The fingers lift a kettle by this piece: the inner half of a two-part grip on a steel strap.

Positions run along the middle of the strap from the grip's front end. The strap is 11 mm wide and 1.5 mm thick. It is straight to 57 mm, bends down on a 38 mm radius to 113.5 mm and runs straight on; the grip ends at 124 mm. The outer half meets this one at the strap's middle, and together they must grip the strap.

At 11 and 47 mm, M3 x 8 pan-head screws (head 5.6 mm wide, 2.4 mm high) go in from your side. Their threads, in the other half, start at the strap's face and are 3.5 mm deep. At 118.5 mm a screw arrives from the other side, reaches 3.75 mm past the strap's middle and needs a thread here.

It takes 60 N of lift, and rests on the hot kettle wall when folded. Make 200,000 a year.

Lifting presses this shell up against the strap, so the screws only hold it in place. Phenolic takes the squeeze, insulates the fingers and survives lying on a wall at 100 °C. It is compression moulded.

The shell is deepest, about 8.4 mm below the strap's middle, 34 mm from the front, and thins to around 5.5 mm in the rear bend. The strap lies in a groove 11.3 mm wide, and the edges stop 0.05 mm short of its middle, so the clamp force goes into the strap.

The two front screws have 3.4 mm holes and 6 mm bores with 1 degree of draft, along the mould's pull. Their heads seat 4.25 mm from the strap's middle. That leaves 3.5 mm of phenolic under each head, 3 mm of thread engaged, and the heads just below the surface.

At the tail a brass M3 insert, 4 mm long, is moulded in and bears on the strap.

CAD program (FreeCAD, mm):

```python
"""Grip bottom."""

from math import cos, pi, radians, sin, tan
import FreeCAD as App
import Part
from FreeCAD import Vector

EAR_X = 62.5
EAR_T = 1.5
DISC_GAP = 0.75
STRAP_T = 1.5
STRAP_WIDTH = 11
STRAP_X = EAR_X - EAR_T - DISC_GAP - STRAP_T / 2
STRAP_SLOPE, REAR_BEND = 5, 38
GRIP_NOSE = 27.5  # from the bail's front corner
GRIP = [(0, 8.2, 6.6), (19, 9.3, 8.2), (34, 9.7, 8.4), (49, 9.3, 7.3), (64, 8.6, 6.1),
        (79, 8.5, 5.6), (94, 8.5, 5.6), (109, 8.5, 6), (124, 8.5, 6.2)]  # distance, half width, depth
ARCH = [(-1, 0), (-0.96, 0.8), (-0.7, 1.3), (0.7, 1.3), (0.96, 0.8), (1, 0)]  # the section of a shell, one unit high
GRIP_SECTIONS, NOSE_DRAFT, GRIP_EDGE = 24, 3, 1.5
GRIP_SEAM = 0.1  # a hairline, so that the shells clamp the strap
GROOVE_WIDTH = STRAP_WIDTH + 0.3
GRIP_SCREWS, TAIL_SCREW = (11, 47), 118.5  # through the strap: two from below, and one from behind at the tail
GRIP_HOLE, GRIP_BORE, GRIP_SEAT = 3.4, 6, 4.25  # for M3 pan heads
BORE_DRAFT = 1
GRIP_INSERT_D = 4.5
GRIP_INSERT_LENGTH = 4

# The strap's middle line runs along x from the grip's nose, then bends down at the rear
BEND_ANGLE = pi / 2 - radians(STRAP_SLOPE)
BEND_START = 2 * STRAP_X / cos(radians(STRAP_SLOPE)) - GRIP_NOSE - REAR_BEND * tan(BEND_ANGLE / 2)
BEND_END = BEND_START + REAR_BEND * BEND_ANGLE
LINE_END = 150  # well past the grip's tail


def station(distance):
    """The plane across the strap at that distance from the grip's nose; its y points outward."""
    turn = min(max(distance - BEND_START, 0) / REAR_BEND, BEND_ANGLE)
    tail = max(distance - BEND_END, 0)
    x = min(distance, BEND_START) + REAR_BEND * sin(turn) + tail * cos(turn)
    z = -REAR_BEND * (1 - cos(turn)) - tail * sin(turn)
    axes = Vector(0, 1, 0), Vector(sin(turn), 0, cos(turn)), Vector(cos(turn), 0, -sin(turn))
    return App.Placement(Vector(x, 0, z), App.Rotation(*axes, "ZXY"))


def arch(distance, half, deep, lean=0):
    """A section of the grip shell, which runs a little past the seam."""
    plane = station(distance) * App.Placement(Vector(), App.Rotation(Vector(1, 0, 0), -lean))
    points = [plane.multVec(Vector(half * x, 0.5 - deep * y, 0)) for x, y in ARCH]
    curve = Part.BezierCurve()
    curve.setPoles(points)
    return Part.Wire([curve.toShape(), Part.LineSegment(points[-1], points[0]).toShape()])


def grip_form():
    """The inner half of the grip, solid."""
    flow = Part.BSplineCurve()
    flow.interpolate([Vector(*row) for row in GRIP])
    nose = arch(*GRIP[0], lean=NOSE_DRAFT)
    arches = [arch(*row) for row in flow.discretize(Number=GRIP_SECTIONS + 1)[1:]]
    form = Part.makeLoft([nose, *arches], True, False, False, 8)
    edges = []
    for at, _, deep in (GRIP[0], GRIP[-1]):
        point = station(at).multVec(Vector(0, -deep, 0))
        edges.append(min(form.Edges, key=lambda edge: edge.CenterOfMass.distanceToPoint(point)))
    return form.makeFillet(GRIP_EDGE, edges)


def inside_bail(margin, width):
    """All that lies within the strap's middle line, grown by a margin."""
    stops = (-GRIP_NOSE, BEND_START, (BEND_START + BEND_END) / 2, BEND_END, LINE_END)
    start, bend, middle, straight, end = [
        station(stop).multVec(Vector(-width / 2, margin, 0)) for stop in stops
    ]
    corner = Vector(start.x, start.y, end.z)
    outline = Part.Wire([
        Part.LineSegment(start, bend).toShape(),
        Part.Arc(bend, middle, straight).toShape(),
        Part.LineSegment(straight, end).toShape(),
        Part.LineSegment(end, corner).toShape(),
        Part.LineSegment(corner, start).toShape(),
    ])
    return Part.Face(outline).extrude(Vector(0, width, 0))


groove = inside_bail(STRAP_T / 2, GROOVE_WIDTH).cut(inside_bail(-STRAP_T / 2, GROOVE_WIDTH))
grip = grip_form().common(inside_bail(-GRIP_SEAM / 2, 80)).cut(groove)

for d, z in ((GRIP_HOLE, STRAP_T / 2 - 0.1), (GRIP_BORE, GRIP_SEAT)):
    for x in GRIP_SCREWS:
        grip = grip.cut(
            Part.makeCone(d / 2, d / 2 + 5 * tan(radians(BORE_DRAFT)), 5, Vector(x, 0, -z), Vector(0, 0, -1))
        )

tail_plane = station(TAIL_SCREW)
pocket = Part.makeCylinder(
    GRIP_INSERT_D / 2,
    STRAP_T / 2 + GRIP_INSERT_LENGTH,
    tail_plane.Base,
    tail_plane.Rotation.multVec(Vector(0, -1, 0)),
)

result = grip.cut(pocket)
Part.show(result)
```
